A round rack slides in a bore through the cast iron housing of a tool changer. One end of that bore has to be closed for good.

- Bore: 45 mm, with a square edge at its mouth.
- The rack comes no nearer than 25.3 mm to the mouth. It has its stop elsewhere and never touches the closure.
- Rack and cylinder are fitted and removed from the other end.
- Grease must stay in; coolant mist and fine chips must stay out.
- Nothing may stand out of the mouth.
- 200 a year, at low cost.

Nothing pushes on this closure and nobody needs to open it, so a flange, screws and a seal would be wasted. I press in a plain disc.

It is turned from free-cutting steel, which machines quickly, and its rim is ground to 45.04 mm. The 0.04 mm of interference in the 45 bore both holds and seals it.

The disc is 12 mm thick, which gives it enough length to go in straight. Pressed flush with the mouth, it leaves 25.3 - 12 = 13.3 mm to the rack at its furthest. The leading edge has a 1 mm chamfer, because the mouth of the bore has none to guide it; the outer edge has 0.5 mm. Zinc plating protects the face that stands in the coolant mist.

CAD program (CadQuery, mm):

```python
"""Rack plug."""

import cadquery as cq

RACK_D = 45
PRESS = 0.04
PLUG_T = 12

result = (
    cq.Workplane("XY")
    .circle((RACK_D + PRESS) / 2)
    .extrude(PLUG_T)
    .faces("<Z")
    .chamfer(1)
    .faces(">Z")
    .chamfer(0.5)
)
```
